The runners of a field drone are open aluminium tubes with sharp sawn ends. Each end needs a closure that does three things:

1. keeps mud and water out of the tube;
2. covers the edge, so that it can't cut hands or a pickup's floor;
3. stops a foam sleeve from creeping off the tube.

The tube is 18 mm outside and 16 mm inside. The sleeve ends level with it and is 33 mm outside, with a 17 mm bore that is stretched over the tube. The closure may not reach beyond the sleeve's outside, or it would touch the ground first. It goes in by hand, without glue, and must stay in through knocks and vibration. It meets sun, wet soil and crop chemicals. 1,200 are needed each year.

A soft plug with a wide head does all three jobs and holds by its own grip. I mould it in EPDM, which stands sun, water and most crop chemicals.

The plug is 16.8 mm across at the head, 0.8 mm more than the tube's bore, and 12 mm long. It is hollow, with a wall of about 3 mm, so it gives way when pushed in by hand and then presses outward. It narrows slightly toward its end, and its last 1.5 mm taper in to 14.8 mm, which finds the bore.

The head is 23 mm across and 3 mm thick. It covers the sawn edge and stands 2.5 mm out beyond the tube all round, in the sleeve's way, yet stays 5 mm inside the sleeve's outside. Its outer edge is rounded to 2 mm. The hollow opens at the plug's end, so the mould's core draws straight out.

The model, in CadQuery:

```python
"""End cap."""

import cadquery as cq

SKID_D = 18
SKID_WALL = 1
END_CAP = (23, 3, 12)  # head across, head high, plug long

r, (d, head, plug) = SKID_D / 2 - SKID_WALL + 0.4, END_CAP

# A profile of (radius, z) revolved about Z.
cap = (
    cq.Workplane("XZ")
    .moveTo(0, head)
    .lineTo(d / 2 - 2, head)
    .tangentArcPoint((d / 2, head - 2), relative=False)
    .lineTo(d / 2, 0)
    .lineTo(r, 0)
    .lineTo(r - 0.1, 1.5 - plug)
    .lineTo(r - 1, -plug)
    .lineTo(r - 2.8, -plug)
    .lineTo(r - 3.1, 0)
    .lineTo(0, 0)
    .close()
    .revolve(360, (0, 0, 0), (0, 1, 0))
)

result = cap
```
